The anode of an electrophoresis cell is a 0.25 mm platinum wire that leaves the chamber in an open groove in the polycarbonate rim, where it is soldered to a copper lead; a seal must keep buffer and rinse water off that joint and out of the rest of the groove, which leads to the lid switches. The groove is 1.6 mm wide and 2.5 mm deep below the seat of a cover strip, and wire and lead both lie 0.8 mm above its floor. Measured from the point where the wire turns along the groove, with a 0.8 mm bend, the wire ends at 10 mm and a PTFE-insulated lead 1 mm thick runs on; the groove lies 13.5 mm above the buffer, so it is wetted by splashes, pouring and upside-down drying, at 4 to 40 °C, in 2,000 cells a year.

If buffer reached the joint, the solder and copper would become part of the anode and corrode away. A poured seal suits this place: epoxy runs round wire, joint and lead together, and the groove is its mould at the sides and below. The groove runs on past both ends of the seal, so each end needs a dam of soft putty, pressed in round the wire or the lead before pouring and taken out once the epoxy has set.

It starts at 1.5 mm, past the wire's bend, and ends at 16.8 mm. That puts 8.5 mm of epoxy round the platinum, bare at first and then lapped by the lead's stripped end in the joint, and 6.8 mm round the insulated lead. The first stretch is the real barrier, since epoxy bonds poorly to PTFE; the last one mainly keeps a tug on the lead from bending the joint.

The groove leaves 0.3 mm beside and below the 1 mm lead, so the lead has to be held central while the epoxy sets, or it will touch a wall and leave a leak path. Above the lead there is 1.2 mm. The seal stops level with the strip's seat, so that the cover strip can lie flat over it.

The part in CadQuery (millimetres):

```python
"""Anode seal. Pots the tail, its solder joint and the end of the lead.

y runs along the groove from the point where the wire turns; z is measured from the tank's underside, 49 below the groove's floor.
"""

import cadquery as cq

RIM_Z = 52
GROOVE_W = 1.6
GROOVE_Z = 49
STRIP_T = 0.5
WIRE_D = 0.25
WIRE_Z = 49.8
TAIL, SEAL_AT, SEAL_L, LEAD_D = 10, 1.5, 3.4, 1  # wire tails

top = RIM_Z - STRIP_T
end = TAIL + 2 * SEAL_L

wire = cq.Workplane("XZ", origin=(0, TAIL, WIRE_Z)).circle(WIRE_D / 2).extrude(TAIL)
lead = cq.Workplane("XZ", origin=(0, TAIL, WIRE_Z)).circle(LEAD_D / 2).extrude(-TAIL)

seal = (
    cq.Workplane("XY", origin=(0, SEAL_AT, GROOVE_Z))
    .box(GROOVE_W, end - SEAL_AT, top - GROOVE_Z, centered=(True, False, False))
    .cut(wire)
    .cut(lead)
)

result = seal
```
